In a dicing machine this piece slices food and, in the same pass, presses the slice into a fixed grid of knives with 10 mm cells. Heights are from the knives' edges, distances from the spindle's axis. Its cutting line must be 10.7 mm up and 16.5 mm ahead of the axis. The rotor's plate begins again 24.5 mm behind the axis, its underside 3.2 mm up. A plastic hub and rim, moulded round the ends, face each other at radius 22 and 84 mm; steel may go into them from radius 18 out to 88. Pressing a slice pushes it up with 180 N. Slices should be close to 10 mm thick, and nothing may touch the knives, though the rotor can drop slightly. Acid juices and washing at 70 °C are normal. One goes in each of 30,000 machines a year.

One strip does both jobs if it slopes: the edge cuts and the underside presses. The flat part is 36 mm wide. Set at 12.5 degrees, with a 4 mm tail bent down a further 14, its underside falls 9.8 mm and ends 0.9 mm above the knives, just ahead of the plate.

I use 420 stainless, 1.2 mm thick, stamped, hardened and then ground to a 15 degree bevel. With 66 mm between hub and rim, 180 x 66 / 8 / 8.6 mm³ gives about 170 MPa even if the ends only rest in the plastic.

The sharp edge stops at hub and rim, so only blunt steel with rounded corners is moulded in. A slot of 5 x 1.5 mm at each end lets the plastic key through.

The part in CadQuery (millimetres):

```python
"""Blade, drawn before it is set at its slope: x runs outward from the spindle's axis, y to the rear from the cutting edge, z up from the flat underside."""

from math import radians, tan
import cadquery as cq

RIM_R = 88
BLADE_T = 1.2
BLADE_W = 36
BLADE_BEVEL = 15
EDGE_Y = -16.5
TAIL_L, TAIL_BEND, TAIL_R, TAIL_CORNER = 4, 14, 3, 3.8
HUB_END = [(12.5, BLADE_W, 0), (12.5, 31.5, 2), (18.5, 22.5, 8), (18.5, 10.5, 6), (15, 4, 1.5), (17, 0, 0)]
RIM_END = [(82.6, 0, 0), (83.6, 5, 1), (86.7, 6, 1.5), (87.5, 15, 30), (87.3, 22, 1.5), (85.2, 23.5, 1), (83, 35, 2), (83, BLADE_W, 0)]
KEY_SLOTS, KEY_SLOT_L, KEY_SLOT_W = [(20.8, -EDGE_Y), (85, 15)], 5, 1.5  # the plastic keys through these


def rounded_polygon(corners):
    """A sketch through corners (x, y, radius)."""
    points = [(x, y) for x, y, _ in corners]
    sketch = cq.Sketch().polygon(points + points[:1])
    for x, y, radius in corners:
        if radius:
            sketch = sketch.vertices(cq.selectors.NearestToPointSelector((x, y, 0))).fillet(radius).reset()
    return sketch


tail_from, tail_to = HUB_END[0][0], RIM_END[-1][0]
outline = (
    rounded_polygon(HUB_END + RIM_END)
    .push(KEY_SLOTS)
    .slot(KEY_SLOT_L - KEY_SLOT_W, KEY_SLOT_W, angle=90, mode="s")
    .reset()
)
blade = cq.Workplane("XY").placeSketch(outline).extrude(BLADE_T)

# The tail is bent down, and gives the slice its last push
bend = (
    cq.Workplane("XZ", origin=(tail_from, BLADE_W, 0))
    .rect(tail_to - tail_from, BLADE_T, centered=False)
    .revolve(TAIL_BEND, (0, -TAIL_R), (-1, -TAIL_R))
)
blade = (
    blade.union(bend)
    .faces(">Y")
    .workplane(centerOption="CenterOfMass")
    .rect(tail_to - tail_from, BLADE_T)
    .extrude(TAIL_L)
    .faces(">Y")
    .edges("not |X")
    .chamfer(TAIL_CORNER)
)

bevel = (
    cq.Workplane("YZ")
    .polyline([(0, 0), (BLADE_T / tan(radians(BLADE_BEVEL)), BLADE_T), (0, BLADE_T)])
    .close()
    .extrude(RIM_R)
)

result = blade.cut(bevel)
```
